This small pinion passes 0.063 N·m at stall from a bronze wheel to the next gear of a micro servo, at up to 1,000 rpm. Heights are from that bronze wheel's underside.

- Bronze wheel: 0.8 mm thick, on the same axis. It can be broached to the pinion's tooth form, between 2.5 and 3.0 mm across.
- Axle: ground steel, 1.6 mm, greased. A bush face carries the gear at height 0.
- Driven wheel: bronze, 30 teeth, module 0.3, 20°, profile shift -0.16, 9.5 mm over the tips, on an axis 5.98 mm away, at heights 1.0 to 2.55. The ratio is 3.33:1.
- Output gear: its underside is at 2.8.

Expect about 580 MPa at the tooth roots at stall. The shop can't grind a bore this fine after hardening. The order is for 20,000 a year.

At 580 MPa bronze would yield, so the pinion is 42CrMo4, hobbed and then hardened to 48 HRC. Phosphate holds the grease on its axle.

The ratio gives nine teeth. So few would be undercut, so they get a profile shift of 0.7, which thickens their roots, and 3.6 mm over the tips. The teeth stand from 0.8 to 2.65 mm, past both faces of the driven wheel and 0.15 mm short of the output gear.

Below 0.8 mm the same teeth are turned down to 3.02 mm. These stubs press into the bronze wheel's notches and carry the torque by their form, so no tight press is needed round the bore.

The bore is 1.63 mm. It can't be ground after the quench, so its 0.03 mm play has to cover distortion, phosphate and the light press. It leaves 0.37 mm of rim under the teeth.

The part in FreeCAD (millimetres):

```python
"""Centre pinion."""

import math
import FreeCAD as App
import Part
from FreeCAD import Vector

backlash = 0.015  # off each gear's tooth


class Gear:
    def __init__(self, module, teeth, shift, tip_d, face, pressure_angle=20, backlash=backlash):
        self.module = module
        self.teeth = teeth
        self.shift = shift
        self.tip_d = tip_d
        self.face = face
        self.pressure_angle = pressure_angle
        self.backlash = backlash


centre_wheel = Gear(0.3, 32, -0.6, 9.84, 0.8)
centre_pinion = Gear(0.3, 9, 0.7, 3.6, 1.85)
gear_play = 0.03  # of the compound gears on their axles, with room for the stubs' press, the quench and the phosphate


class Hub:
    def __init__(self, bore_d, notch_d, web):
        self.bore_d = bore_d
        self.notch_d = notch_d
        self.web = web


centre_hub = Hub(2.5, 3.0, centre_wheel.face)
stub_press = 0.02
sleeve_d = 2.0
lead_in = 0.15
shaft_d = 1.6
shaft_bore = shaft_d + gear_play


def polar(r, angle):
    return Vector(r * math.cos(angle), r * math.sin(angle), 0)


def root_r(gear):
    return gear.module * (gear.teeth / 2 + gear.shift - 1.25)


def half_gap(gear, r, thinning):
    """Half the angle of the gap between two involute teeth at radius r."""
    angle = math.radians(gear.pressure_angle)
    pitch_r = gear.module * gear.teeth / 2
    tooth = gear.module * (math.pi / 2 + 2 * gear.shift * math.tan(angle)) - thinning
    here = math.acos(min(1, pitch_r * math.cos(angle) / r))
    return math.pi / gear.teeth - (tooth / 2 / pitch_r + math.tan(angle) - angle - math.tan(here) + here)


def tooth_gaps(gear, height, tight=0):
    """All gaps of a gear; a tooth lies on +X."""
    root, tip, thinning = root_r(gear), gear.tip_d / 2 + 0.01, gear.backlash + tight
    start = max(root, gear.module * gear.teeth / 2 * math.cos(math.radians(gear.pressure_angle)))
    sides = []
    for side in (1, -1):
        flank = [polar(r, side * half_gap(gear, r, thinning)) for r in (tip, (start + tip) / 2, start)]
        edges = [Part.Arc(*flank).toShape()]
        if start > root:
            edges.append(Part.LineSegment(flank[-1], polar(root, side * half_gap(gear, root, thinning))).toShape())
        sides.append(edges)
    arcs = []
    for r in (root, tip):
        half = half_gap(gear, r, thinning)
        arcs.append(Part.Arc(polar(r, -half), Vector(r, 0, 0), polar(r, half)).toShape())
    outline = Part.Wire([arcs[1], *sides[0], arcs[0], *reversed(sides[1])])
    gap = Part.Face(outline).extrude(Vector(0, 0, height))
    return [gap.rotated(Vector(0, 0, 0), Vector(0, 0, 1), (i + 0.5) * 360 / gear.teeth) for i in range(gear.teeth)]


def turned(profile):
    """A round piece from (diameter, height) corners, with its seam on -X, where the pinion has a gap."""
    points = [Vector(-d / 2, 0, z) for d, z in profile]
    section = Part.Face(Part.makePolygon(points + points[:1]))
    return section.revolve(Vector(0, 0, 0), Vector(0, 0, 1), 360)


def pinion_profile(gear, its_wheel, hub, sleeve):
    """A pinion's outside from its foot up: sleeve, stubs, teeth. Its wheel's underside lies at 0."""
    stub_d, top = hub.notch_d + stub_press, its_wheel.face + gear.face
    foot = [(sleeve_d, -sleeve), (sleeve_d, 0)] if sleeve else []
    return [*foot, (stub_d - 2 * lead_in, 0), (stub_d, lead_in), (stub_d, hub.web), (gear.tip_d, hub.web), (gear.tip_d, top)]


centre_pinion_profile = pinion_profile(centre_pinion, centre_wheel, centre_hub, 0)
gear = centre_pinion
profile = centre_pinion_profile
bore = shaft_bore

(_, foot), (_, top) = profile[0], profile[-1]
part = turned([(bore, foot), *profile, (bore, top)])
part = part.cut(tooth_gaps(gear, top))

result = part
Part.show(result)
```
